A plug-in network module is held by its own M3 thumbscrew, and this part is the anchor for that screw on a 1.57 mm thick circuit board. Taking the board's surface and the plane where the module's ear lands as datums, the thumbscrew's axis is 7.8 mm above the board and square to that plane; the module's side passes 3.5 mm from the axis, and the part must also stop the module from drifting sideways. There is room for 20 mm behind the plane, 14.47 mm above the board and 4.5 mm on the side away from the module, while under the board nothing may stand out more than 2.67 mm. Pulling a transceiver puts 30 N on the thumbscrew, outwards along its axis. We need 5,000 a year for dry server rooms.

A bent strip does both jobs: its upright takes the thumbscrew, and its edge stops the module. Leaving 0.4 mm beside the module makes it 2 x (3.5 - 0.4) = 6.2 mm wide.

I choose 1.5 mm DC01 steel, stamped in a progressive die, tumbled and finished in black zinc. Both legs are tapped M3. The foot is held by one screw from below, 10.5 mm from the heel.

One screw alone would let the angle turn. A 2 mm peg, half-sheared 0.8 mm out of the foot, sits in a 2.1 mm hole in the board, 5 mm from the screw. With a 3.2 mm screw hole, the upright can still shift 0.21 mm, about half the play.

The pull tips the angle over its bend and puts 30 x 7.8 / 7.5 = 31 N on the screw. Where the foot leaves the bend, 30 x 7.8 / 2.33 mm³ gives 100 MPa, about half of yield. The peg stays one thickness clear of the bend and 2.5 mm from the thread.

The part in CadQuery (millimetres):

```python
"""Lock angle. The heel lies on the y axis; the foot runs along +x and the upright along +z."""

import cadquery as cq

BOARD_T = 1.57
MODULE_OVER = 11.5
MODULE_UNDER = 2
SLOT_Z = 3.05  # its middle plane above the board, as in the low SFF-TA-1002 right-angle socket; 2.26 stay free under its card
MODULE_MIDDLE = BOARD_T + SLOT_Z + (MODULE_OVER - MODULE_UNDER) / 2
THREAD = 3
ANGLE_T, ANGLE_R, ANGLE_W, ANGLE_L = 1.5, 1.5, 6.2, 11.5
ANGLE_HOLE = MODULE_MIDDLE - BOARD_T  # in the upright, from the heel
ANGLE_PEG, ANGLE_TAP, ANGLE_FOOT = 5.5, 10.5, 13.5
ANGLE_PEG_D = 2
ANGLE_PEG_H = 0.8

heel = ANGLE_R + ANGLE_T
angle = (
    cq.Workplane("XZ")
    .moveTo(ANGLE_FOOT, 0)
    .lineTo(heel, 0)
    .tangentArcPoint((0, heel), relative=False)
    .lineTo(0, ANGLE_L)
    .lineTo(ANGLE_T, ANGLE_L)
    .lineTo(ANGLE_T, heel)
    .tangentArcPoint((heel, ANGLE_T), relative=False)
    .lineTo(ANGLE_FOOT, ANGLE_T)
    .close()
    .extrude(ANGLE_W / 2, both=True)
    .edges("(|X and >Z) or (|Z and >X)")
    .fillet(ANGLE_R)
)
angle = (
    angle.copyWorkplane(cq.Workplane("XY", origin=(ANGLE_TAP, 0, ANGLE_T)))
    .hole(THREAD)
    .copyWorkplane(cq.Workplane("YZ", origin=(ANGLE_T, 0, ANGLE_HOLE)))
    .hole(THREAD)
    .copyWorkplane(cq.Workplane("XY", origin=(ANGLE_PEG, 0, 0)))
    .circle(ANGLE_PEG_D / 2)
    .extrude(-ANGLE_PEG_H)
    .copyWorkplane(cq.Workplane("XY", origin=(ANGLE_PEG, 0, ANGLE_T)))
    .hole(ANGLE_PEG_D, ANGLE_PEG_H)
)

result = angle
```
